A wheel with a built-in motor needs its inner end closed, with a bearing and an encoder ring carried there. Distances run inward from the wheel's outer face.

The hub ends at 58. It is 60 mm outside with a 48.04 mm bore, and has four M3 threads on a 54 mm circle. The bearing is 28 mm outside, 12 inside and 8 wide. It sits at 56 to 64 and locates the wheel along the axle, so its turning outer ring must be held. Its inner ring is 17 mm across. The encoder ring, 41 mm outside, 32 inside and 4 thick, belongs at 66 to 70. A fixed bracket begins at 71.

Motor parts reach to 55. The bearing sees up to about 110 N radially and 60 N along the axle. The motor's air gap is 0.5 mm, so the bearing must run true to the hub. Make 6,000 a year.

Everything here depends on concentricity, so the cap is turned from 6061 bar, and the spigot and the bearing seat are cut in one chucking.

The 48 mm spigot enters the hub by 2 mm with 0.04 of play and centres the cap. A 3 mm flange, 60 across, takes four screws in 3.2 mm holes. The bearing is pressed with retaining compound into a seat just under 28 mm, against a shoulder at 64. The hole beyond is 21 mm, so the shoulder stops the outer ring and clears the 17 mm inner one. It stops the ring only toward the bracket; the other way the press fit and the compound must hold the 60 N. The press fit alone won't do: aluminium grows more than steel, and its 0.015 mm is gone once cap and bearing are some 50 K warmer.

Behind the flange a 38 mm boss surrounds the bearing and ends at 66, where the encoder ring rests. The ring is bonded on a 31.96 mm seat. The cap ends at 70, 1 mm short of the bracket.

The model, in CadQuery:

```python
"""Hub cap."""

import math
import cadquery as cq

HUB_D = 60
HUB_L = 58
BEARING = (12, 28, 8)
SEAT_D = BEARING[1] - 0.015
INNER_BEARING = 56
ROTOR_D = 48
BOND = 0.04
CAP_T = 3
CAP_PCD = 54
CAP_BOSS_D = 38
CAP_EYE_D = 21
RING, RING_FROM = (41, 32, 4), 66  # encoder ring


def polar(r, angle, middle=(0, 0)):
    return middle[0] + r * math.cos(math.radians(angle)), middle[1] + r * math.sin(math.radians(angle))


def turned(points):
    """A solid about z from its half section (diameter, z)."""
    return (
        cq.Workplane("XZ")
        .polyline([(d / 2, z) for d, z in points])
        .close()
        .revolve(360, (0, 0), (0, 1))
    )


CAP_SCREWS = [polar(CAP_PCD / 2, 45 + 90 * k) for k in range(4)]


def cap_section():
    back, end, seat = HUB_L + CAP_T, RING_FROM + RING[2], INNER_BEARING + BEARING[2]
    front = [(SEAT_D + 1, INNER_BEARING), (ROTOR_D - 1, INNER_BEARING), (ROTOR_D, INNER_BEARING + 0.5), (ROTOR_D, HUB_L), (HUB_D, HUB_L)]
    rear = [(HUB_D, back), (CAP_BOSS_D, back), (CAP_BOSS_D, RING_FROM), (RING[1] - BOND, RING_FROM), (RING[1] - BOND, end - 0.5), (RING[1] - BOND - 1, end)]
    return front + rear + [(CAP_EYE_D, end), (CAP_EYE_D, seat), (SEAT_D, seat), (SEAT_D, INNER_BEARING + 0.5)]  # 6001 seat


screw_holes = (
    cq.Workplane("XY", origin=(0, 0, HUB_L))
    .pushPoints(CAP_SCREWS)
    .circle(3.2 / 2)
    .extrude(CAP_T)
)

result = turned(cap_section()).cut(screw_holes)
```
